- Turns the belt at either end of a linear belt module; the same part drives or idles.
- Belt: HTD 5M, 25 mm wide, wrapped half round. Its return run passes a tunnel in the module that lies 17 to 24 mm below the pulley's axis.
- Shaft: 15 mm, with a 5 x 5 x 20 mm parallel key standing 2 mm proud.
- A bearing stands on each side, with 30 mm between the inner rings. These rings are 19.2 mm outside; the outer rings must not be touched.
- Worst belt pull, with one side of the machine jammed, is 780 N, in both directions.
- The belt must not wander off, and the pulley must not creep on the shaft.
- Fine metal dust gets in.
- 120 a year.

The tunnel limits the tooth count. With 26 teeth the tips are at 20.1 mm radius, and the belt lies 18.1 to 21.9 mm below the axis, clear on both sides. With 24 teeth it would scrape the tunnel's roof.

The body is turned from 6061, broached, and its teeth are milled from both faces. The toothed face is 26 mm wide for the 25 mm belt. A 19 mm hub brings the length to 30 mm, so it meets only the inner rings.

At 780 N the torque is 16.1 N m. The key presses with 2,150 N on about 15 x 2 mm, or 72 MPa, which aluminium bears.

A 33 mm seat at each end takes a separate sheet flange, and its rim is rolled over to hold it. Solid flanges would block the tooth cutter. An M4 set screw opposite the keyway enters through a tooth gap and stops creep.

The model, in build123d:

```python
"""Module pulley."""

import math
from build123d import *

BELT_PITCH = 5
PITCH_LINE = 0.57
GROOVE_DEPTH = 2.2
GROOVE_R = 1.6
PULLEY_TEETH, PULLEY_FACE, PULLEY_LENGTH, PULLEY_HUB = 26, 26, 30, 19
FLANGE_SHEET = 1
FLANGE_SEAT = 33
STAKE = (0.8, 0.8)
SHAFT_D = 15
KEY = 5
KEYWAY_DEPTH = 2.3
UP = (0, 0, 1)
RIGHT = (1, 0, 0)
LEFT = (-1, 0, 0)
CUT = Mode.SUBTRACT
HANGING = (Align.CENTER, Align.CENTER, Align.MAX)


def tip_radius(teeth):
    return teeth * BELT_PITCH / math.tau - PITCH_LINE


def at(point, way=UP):
    """A place whose z points along way."""
    return Location(Plane(point, x_dir=UP if way[0] and not way[2] else RIGHT, z_dir=way))


def block(x0, x1, y0, y1, z0, z1, mode=Mode.ADD):
    with Locations(((x0 + x1) / 2, (y0 + y1) / 2, (z0 + z1) / 2)):
        Box(abs(x1 - x0), abs(y1 - y0), abs(z1 - z0), mode=mode)


def bore(points, way, d, depth, point=0, lead_in=0):
    """Holes into the face that looks along way; point is the angle of the drill's tip."""
    with Locations(*[at(p, way) for p in points]):
        Cylinder(d / 2, depth, align=HANGING, mode=CUT)
        if lead_in:
            Cone(d / 2, d / 2 + lead_in, lead_in, align=HANGING, mode=CUT)
        if point:
            with Locations((0, 0, -depth)):
                Cone(0, d / 2, d / 2 / math.tan(math.radians(point / 2)), align=HANGING, mode=CUT)


def turned(outline, mode=Mode.ADD):
    """Revolves (radius, z) about the z axis."""
    with BuildSketch(Plane.XZ) as section:
        Polygon(*outline, align=None)
    revolve(section.sketch, Axis.Z, mode=mode)


def toothed(teeth, z0, z1):
    """An HTD 5M rim."""
    tip = tip_radius(teeth)
    centre, flare = tip - GROOVE_DEPTH + GROOVE_R, math.radians(10)
    x, y = centre - GROOVE_R * math.sin(flare), GROOVE_R * math.cos(flare)
    with BuildSketch() as groove:
        with BuildLine():
            ThreePointArc((x, y), (centre - GROOVE_R, 0), (x, -y))
            Polyline((x, -y), (x + 2, -y - 2 * math.tan(flare)), (x + 2, y + 2 * math.tan(flare)), (x, y))
        make_face()
    with BuildSketch(Plane.XY.offset(z0)) as rim:
        Circle(tip)
        with PolarLocations(0, teeth):
            add(groove.sketch, mode=CUT)
    extrude(rim.sketch, z1 - z0, dir=UP)


def keyed_bore(d, z0, z1):
    bore([(0, 0, z1)], UP, d, z1 - z0, lead_in=0.5)
    block(0, d / 2 + KEYWAY_DEPTH, -KEY / 2, KEY / 2, z0, z1, CUT)


def pulley_end(staked):
    """From the hub out to the teeth, as (radius, z): the flange's seat stands proud, and its rim is rolled over the flange."""
    (width, height), r, face = STAKE, FLANGE_SEAT / 2, PULLEY_FACE / 2
    flange = face + FLANGE_SHEET
    rim = [(r - width, flange + height), (r - width, flange + height / 2), (r + width, flange + height / 2), (r + width, flange), (r, flange)] if staked else [(r, flange + height)]
    return [(PULLEY_HUB / 2, PULLEY_LENGTH / 2), (PULLEY_HUB / 2, flange + height), *rim, (r, face)]


staked = True

end = pulley_end(staked)
with BuildPart() as pulley:
    toothed(PULLEY_TEETH, -PULLEY_FACE / 2, PULLEY_FACE / 2)
    turned([(0, PULLEY_LENGTH / 2), *end, *((r, -z) for r, z in reversed(end)), (0, -PULLEY_LENGTH / 2)])
    keyed_bore(SHAFT_D, -PULLEY_LENGTH / 2, PULLEY_LENGTH / 2)
    bore([(-tip_radius(PULLEY_TEETH), 0, 0)], LEFT, 4, tip_radius(PULLEY_TEETH))

result = pulley.part
```
